This cover protects the pivot end of a folding knife, seats the pivot screw and hides a moving spring, in a pocket with rain and sweat; 30,000 are made yearly. It lies on a flat liner and follows the handle's nose from (−8.4, 13.5) round (−11, 2.5) to (−1.5, −11.2), measured from the pivot with x to the butt and y to the back, and it meets a wooden scale about 4.1 mm thick at a seam through (13.8, 14) that leans 15° towards the butt at the belly. It must take a pivot screw with a 7.7 × 1.2 mm head and 5 mm pilot, an M2 screw with a 3.8 × 1.2 mm head at (10.6, 9.1) over a 3.2 mm collar 0.8 mm high, the 3 mm stop pin's end standing 0.8 mm proud at (−3, 10.7), and a 1.8 mm wire lying 0.2 to 2.0 mm above the liner, whose end swings at 5.6 mm radius from 29° clockwise through 175°.

The pivot screw needs a seat that doesn't creep, so this end is steel: stainless 430 strip, 4 mm thick, blanked and then milled on both faces. That thickness ends almost level with the wood.

The inner face has a pocket 2.2 mm deep for the wire, which leaves 0.2 mm above it and 1.8 mm of steel outside. The pocket keeps to the belly and butt sides of the pivot. Elsewhere the screw's head stands on a full 2.8 mm; where the pocket passes under it, 0.6 mm remains.

Blind holes of 3.5 mm, 1.2 mm deep, take the collar and the end of the stop pin, and so shut the pin in. Both screw heads sink flush in counterbores 1.2 mm deep.

A 1.3 mm chamfer round the rim keeps it kind to hand and pocket. A shallow bevel, 1.4 by 0.35 mm, runs along the seam.

The part in CadQuery (millimetres):

```python
"""Upper front bolster."""

import cadquery as cq

BOLSTER_T = 4
BACK = (-8.4, 13.5), (50, 14.4), (88.6, 14.1)
NOSE, CHIN, BUTT, BELLY_R = (-11, 2.5), (-1.5, -11.2), (106.5, -18.9), 166
CORNER_R = 1.5  # the blanking die's corners
FRONT_JOINT = ((13.8, 14), 15)
FRONT_REACH = 40  # more than the bolster's extent from the joint
CHAMFER, SEAM_BEVEL_W, SEAM_BEVEL_H = 1.3, 1.4, 0.35
FRONT_SCREWS = [(10.6, 9.1)]
SCREW_CLEAR, SCREW_BORE, SCREW_SEAT = 2.2, 4.2, 2.8
ROOM_D = 3.5
ROOM_DEPTH = 1.2
PIVOT_HEAD_H = 1.2
PIVOT_BORE = 8
PIVOT_CLEAR = 5.1
PIN = (-3, 10.7)
POCKET = [(-6.8, -1.8), (-4.2, -6.8), (2, -6.8), (36, -4.1), (70, -4.7), (88, -2.2), (92, 6), (88.6, 12.6), (56.8, 12.6), (56.8, 9),
          (62, 9), (70, 6.5), (70, 1.8), (63.5, 0.3), (42, 1.9), (3.3, 4.1), (4.3, -1.5)]  # it runs on past the seam, and leaves a land under the pivot screw's head
POCKET_DEPTH, POCKET_R = 2.2, 1.6


def nose_radius(end):
    """Radius of the arc that is upright at the nose and runs to this point."""
    dx, dy = end[0] - NOSE[0], end[1] - NOSE[1]
    return (dx**2 + dy**2) / (2 * dx)


def handle_plate():
    plate = (
        cq.Workplane("XY")
        .moveTo(*NOSE)
        .radiusArc(BACK[0], nose_radius(BACK[0]))
        .threePointArc(BACK[1], BACK[2])
        .tangentArcPoint(BUTT, relative=False)
        .radiusArc(CHIN, -BELLY_R)
        .radiusArc(NOSE, nose_radius(CHIN))
        .close()
        .extrude(BOLSTER_T)
    )
    corners = [
        plate.edges(cq.selectors.NearestToPointSelector((x, y, BOLSTER_T / 2))).val()
        for x, y in (BACK[0], CHIN, BUTT)
    ]
    return plate.newObject(corners).fillet(CORNER_R).faces(">Z").edges().chamfer(CHAMFER)


def front_of_seam(joint):
    """The room in front of the seam between bolster and scale, with the seam's bevel."""
    at, slant = joint
    return (
        cq.Workplane("XZ")
        .polyline([
            (-FRONT_REACH, 0),
            (0, 0),
            (0, BOLSTER_T - SEAM_BEVEL_H),
            (-SEAM_BEVEL_W, BOLSTER_T),
            (-FRONT_REACH, BOLSTER_T),
        ])
        .close()
        .extrude(FRONT_REACH, both=True)
        .rotate((0, 0, 0), (0, 0, 1), slant)
        .translate((at[0], at[1], 0))
    )


def spring_pocket():
    return cq.Workplane("XY").polyline(POCKET).close().extrude(POCKET_DEPTH).edges("|Z").fillet(POCKET_R)


def front_bolster():
    """The bolster lies on z = 0, counterbored from outside, with blind holes in its inner face."""
    rooms = cq.Workplane("XY").pushPoints(FRONT_SCREWS + [PIN]).circle(ROOM_D / 2).extrude(ROOM_DEPTH)
    return (
        handle_plate()
        .intersect(front_of_seam(FRONT_JOINT))
        .copyWorkplane(cq.Workplane("XY", origin=(0, 0, 2 * SCREW_SEAT)))
        .pushPoints(FRONT_SCREWS)
        .cboreHole(SCREW_CLEAR, SCREW_BORE, SCREW_SEAT)
        .cut(rooms)
        .copyWorkplane(cq.Workplane("XY", origin=(0, 0, BOLSTER_T)))
        .pushPoints([(0, 0)])
        .cboreHole(PIVOT_CLEAR, PIVOT_BORE, PIVOT_HEAD_H)
    )


result = front_bolster().cut(spring_pocket())
```
